A robot's gripper hangs from the forearm on two cheeks. This one also takes the rod that keeps the gripper level. Datum: the wrist axis, x to the rear, z up.

- Forearm: pivots at the datum by an M3 screw, free in the forearm.
- Levelling rod: pivots at (-11, 16.5), also on an M3 screw free in the rod.
- Four 3 mm plates meet the cheek, cut from sheet gauged at 2.8 to 3.1 mm. Below, from z = -4.25 to -1.25: the palm, forward from x = -5.1, and a shelf from 5.1 to 17. Above, from 1.25 to 4.25: a front clamp from -23.5 to -16.1, and a rear clamp from 5.1 to 17. Each pair also squeezes the gripper servo's 2.5 mm ears. Two M3 screws between the cheeks, at x = -19.5, draw the front pair together, and an M2 screw at x = 13.2 the rear pair.
- The palm must not drop away when the jaws are pushed up.
- A link moves below z = -7.65.
- Load: 0.3 N at x = -67 plus the gripper's 26 g. The rod carries up to 2.3 N.
- 2,000 a year.

The levelling rod acts on this cheek alone, so it takes the wrist's whole moment. The outline is flat, so it is cut from 3 mm acrylic.

A block 10 mm long sits on the wrist axis. From it run tongues 2.5 mm thick, the same as the servo's ears, so each pair of plates clamps both solid. A 2.5 mm tongue alone is weak at the block: 0.3 N x 62 mm = 18.6 N mm, the gripper's own weight adds some 3 N mm, and together they give 7 MPa. The cheek therefore keeps 5.5 mm of depth as far as the front clamp, which brings it down to 1.4 MPa there. The tongue roots have 0.75 mm radii against cracking.

An arm rises to an 8 mm eye for the rod. Both pivots are M3 threads in the cheek, so no nuts stand in the way.

Under the palm a lip, 2.75 mm deep, reaches forward to x = -9. It forms a 3.25 mm mouth that holds the palm, and it stays 0.4 mm above the moving link.

The model, in FreeCAD:

```python
"""Right cheek. Its arm rises to the front levelling rod, so it takes the wrist's whole moment.

Drawn flat from the wrist axis: y here is the brief's z, and the sheet's thickness runs along z.
"""

from math import cos, radians, sin

import FreeCAD as App
import Part
from FreeCAD import Vector

SHEET = 3
M3 = 3
TAB_PLAY = 0.25
EAR_T = 2.5
LEVEL_FRONT = (-11, 16.5)
ROD_W = 8
CHEEK_L, TONGUES = 10, (-23, 15.5)  # the tongues run on past the front screws and fill the gap there, so that these clamp solid
CHEEK_FRONT, ROOT_RELIEF = -16, 0.75  # a cheek keeps its depth up to the front clamp, and its tongues have round roots
LIP = (-9, 2.75)  # front end and depth of the right cheek's lip, which holds the palm when the jaws are pushed up


def polar(radius, angle, start=(0, 0)):
    return (start[0] + radius * cos(radians(angle)), start[1] + radius * sin(radians(angle)))


def lines(*points):
    return Part.makePolygon([Vector(x, y, 0) for x, y in points]).Edges


def arc(*points):
    return [Part.Arc(*[Vector(x, y, 0) for x, y in points]).toShape()]


def plate(edges):
    return Part.Face(Part.Wire(edges)).extrude(Vector(0, 0, SHEET))


def wrist_cheek():
    """A block on the wrist axis that runs forward over the palm, with tongues as thick as the servo's ears that the clamp plates grip."""
    root = EAR_T / 2 + ROOT_RELIEF
    ear, top = EAR_T / 2, EAR_T / 2 + SHEET
    back, relief_end = CHEEK_L / 2, root + ROOT_RELIEF
    return plate(
        lines((CHEEK_FRONT, ear), (TONGUES[0], ear), (TONGUES[0], -ear), (-back, -ear),
              (-back, -top), (back, -top), (back, -relief_end))
        + arc((back, -relief_end), (back - ROOT_RELIEF, -root), (back, -ear))
        + lines((back, -ear), (TONGUES[1], -ear), (TONGUES[1], ear), (back, ear))
        + arc((back, ear), (back - ROOT_RELIEF, root), (back, relief_end))
        + lines((back, relief_end), (back, top), (CHEEK_FRONT, top), (CHEEK_FRONT, relief_end))
        + arc((CHEEK_FRONT, relief_end), (CHEEK_FRONT + ROOT_RELIEF, root), (CHEEK_FRONT, ear))
    )


shoulder, mouth = EAR_T / 2 + SHEET, SHEET + TAB_PLAY

arm_foot = (-CHEEK_L / 2, shoulder)
arm = plate(lines(arm_foot, (CHEEK_L / 2, shoulder), polar(ROD_W / 2, 42, LEVEL_FRONT), polar(ROD_W / 2, 222, LEVEL_FRONT), arm_foot))
cheek = wrist_cheek().fuse(arm).removeSplitter()
corner = Vector(*arm_foot, SHEET / 2)
cheek = cheek.makeFillet(2 * ROOT_RELIEF, [e for e in cheek.Edges if e.CenterOfMass.distanceToPoint(corner) < 1e-3])

rod_end = Part.makeCylinder(ROD_W / 2, SHEET, Vector(*LEVEL_FRONT, 0))
lip_depth = LIP[1] + TAB_PLAY
lip = Part.makeBox(CHEEK_L / 2 - LIP[0], lip_depth, SHEET, Vector(LIP[0], -shoulder - lip_depth, 0))
cheek = cheek.multiFuse([rod_end, lip]).removeSplitter()

mouth_top, mouth_end = -EAR_T / 2, -CHEEK_L / 2
slot = plate(
    lines((mouth_end, mouth_top), (LIP[0], mouth_top), (LIP[0], mouth_top - mouth), (mouth_end, mouth_top - mouth))
    + arc((mouth_end, mouth_top - mouth), (mouth_end + mouth / 2, mouth_top - mouth / 2), (mouth_end, mouth_top))
)
cheek = cheek.cut(slot)
for x, y in ((0, 0), LEVEL_FRONT):
    cheek = cheek.cut(Part.makeCylinder(M3 / 2, SHEET + 2, Vector(x, y, -1)))

result = cheek.removeSplitter()
Part.show(result)
```
